Design the fixed body of a small outrunner motor that drives a drone's propeller. Heights in mm from the arm's top face, on the motor's axis.

- Arm: M3 screws from below on a cross, 16 apart on one line and 19 on the other. They reach height 3.
- Wound stator: bore 11, from height 5.5 to 11.5; its wire hangs down to 3.6. Three leads, 1.8 thick, leave sideways along the arm, at 45° to the screw lines.
- Two bearings, 4 × 9 × 4: the shaft sets the lower one's bottom at 1.0 and the upper one's top at 12.5.
- Loads: the shaft pulls the lower bearing up with 9 N; the stator reacts 0.12 N m.
- A bell 28 in diameter spins around the stator, its lower edge at 5.3.
- The air gap is 0.2, so stator and bearings must share one axis.
- 4,000 a year.

With a 0.2 mm air gap, concentricity decides the process: the base is turned from 7075 bar. Its legs are then milled and tapped, and it is anodised.

A tube 10.96 mm in diameter carries the stator on a thin film of glue. At 0.12 N m the bond sees about 0.1 MPa. A 12 mm step sets the stator's height at 5.5 mm.

Inside, both bearing seats are 8.99 mm for a light press. Between them the bore narrows to 7.8 mm. The lower bearing pushes up against that shoulder, so thrust doesn't rely on the press fit. The tube wall beside the upper bearing is about 1 mm.

The foot is 26 mm across and 3 mm thick, so the screws end flush, 0.6 mm under the wire. Four scallops of 6 mm radius leave four legs on the screw lines, save mass and let the leads out between two of them.

CAD program (FreeCAD, mm):

```python
"""Motor base."""

import math

import FreeCAD as App
import Part
from FreeCAD import Vector

M3 = 3.0
MOTOR_PATTERN = (16.0, 19.0)  # the standard M3 cross of 22xx motors
EDGE = 0.3
BASE_D, BASE_T, BASE_SCALLOP_R, BASE_CHAMFER = 26.0, 3.0, 6.0, 0.6
BEARING_D = 9.0
BEARING_W = 4.0
BEARING_STOP_D = 7.8
TUBE_D, TUBE_STEP_D, TUBE_TOP = 11.0, 12.0, 12.5
BEARING_Z = (1.0, TUBE_TOP - BEARING_W)
STATOR_Z = 5.5
GLUE = 0.02
BEARING_PRESS = 0.01
BEARING_SEAT_D = BEARING_D - BEARING_PRESS


def turned(x, y, angle):
    a = math.radians(angle)
    return x * math.cos(a) - y * math.sin(a), x * math.sin(a) + y * math.cos(a)


MOTOR_HOLES = [turned(MOTOR_PATTERN[k % 2] / 2, 0, 45 + 90 * k) for k in range(4)]

r, tube, seat, stop = BASE_D / 2, TUBE_D / 2 - GLUE, BEARING_SEAT_D / 2, BEARING_STOP_D / 2
lower_stop = BEARING_Z[0] + BEARING_W
profile = [(seat + EDGE, 0), (r - EDGE, 0), (r, EDGE), (r, BASE_T - BASE_CHAMFER), (r - BASE_CHAMFER, BASE_T), (TUBE_STEP_D / 2, BASE_T), (TUBE_STEP_D / 2, STATOR_Z),
           (tube, STATOR_Z), (tube, TUBE_TOP - EDGE), (tube - EDGE, TUBE_TOP), (seat + EDGE, TUBE_TOP), (seat, TUBE_TOP - EDGE), (seat, BEARING_Z[1]),
           (stop, BEARING_Z[1]), (stop, lower_stop), (seat, lower_stop), (seat, EDGE)]
points = [Vector(x, 0, z) for x, z in profile]
face = Part.Face(Part.makePolygon(points + [points[0]]))
base = face.revolve(Vector(0, 0, 0), Vector(0, 0, 1), 360)

cutters = []
for k in range(4):  # between the four legs
    x, y = turned(r, 0, 90 * k)
    cutters.append(Part.makeCylinder(BASE_SCALLOP_R, 2 * BASE_T, Vector(x, y, -BASE_T)))
for x, y in MOTOR_HOLES:
    cutters.append(Part.makeCylinder(M3 / 2, TUBE_TOP + 2, Vector(x, y, -1)))
for cutter in cutters:
    base = base.cut(cutter)

result = base
Part.show(result)
```
